Four uprights carry the lamp tower of a mobile robot above its cabinet floor. Design one that serves at all four corners of a 352 x 270 mm pattern.

Heights are from its lower end, which stands on a 5 mm steel floor with a 9 mm hole on the post's axis. The underside of the tower plate is at 319.5 mm; that plate is 8 mm thick, with a 9 mm countersunk hole on the same axis. Equipment trays fix to the post's outer face with M5 screws, at 43 and 283 mm on the front pair and at 43 and 170 mm on the rear pair. A filter slides past 17 mm from the axis, on the inner side.

A 100 N push at the top of the tower puts up to 285 N along one post, either way, and 25 N across it. It is dry indoors. We need 600 a year.

The tray fixings differ between front and rear, yet one post has to serve everywhere. A standard 30 x 30 mm slotted aluminium profile settles that: M5 nuts slide to any height in its 8 mm slots, so no cross holes are needed.

The post is a piece sawn to 319.5 mm. Its half width of 15 mm leaves 2 mm beside the passing filter. The profile's 6.8 mm core hole is the tapping size for M8, so each end is simply tapped 20 mm deep. That suits the 9 mm holes in both plates and takes a 20 mm screw through the floor and a 25 mm one through the tower plate, with 15 and 17 mm of thread engaged.

The 285 N along the post is small for an M8 thread. The 25 N across it gives at most 25 x 0.32 = 8 N m, and the square ends, drawn hard against both plates, help to hold the frame upright.

CAD program (FreeCAD, mm):

```python
"""Cabinet post."""

import FreeCAD as App
import Part
from FreeCAD import Vector

POST = 30
DECK_Z = 573
DECK_T = 2
CAB_TOP_T = 1.5
FLOOR_Z = 237
FLOOR_T = 5
TOWER_PLATE = (392, 310, 8)
FLOOR_TOP = FLOOR_Z + FLOOR_T
SHELL_TOP = DECK_Z - DECK_T
PLATE_TOP = SHELL_TOP - CAB_TOP_T
PLATE_Z = PLATE_TOP - TOWER_PLATE[2]


def polygon_face(points):
    corners = [Vector(x, y, 0) for x, y in points]
    return Part.Face(Part.makePolygon(corners + corners[:1]))


def post_section():
    """30 x 30 profile with four 8 mm slots and a core hole for M8."""
    half = POST / 2
    inner = half - 2
    square = polygon_face([(-inner, -inner), (inner, -inner), (inner, inner), (-inner, inner)])
    section = square.makeOffset2D(2)
    slot = [(half + 1, 4.1), (half - 2.2, 4.1), (half - 2.2, 8.2), (half - 4.8, 8.2), (half - 9, 4)]
    groove = polygon_face(slot + [(x, -y) for x, y in reversed(slot)])
    for i in range(4):
        section = section.cut(groove.rotated(Vector(0, 0, 0), Vector(0, 0, 1), 90 * i))
    core = Part.Face(Part.Wire(Part.makeCircle(6.8 / 2)))
    return section.cut(core)


def post(length):
    bar = post_section().extrude(Vector(0, 0, length))
    for z in (0, length - 20):
        bar = bar.cut(Part.makeCylinder(4, 20, Vector(0, 0, z)))
    return bar.removeSplitter()


def make_cabinet_post():
    return post(PLATE_Z - FLOOR_TOP)


result = make_cabinet_post()
Part.show(result)
```
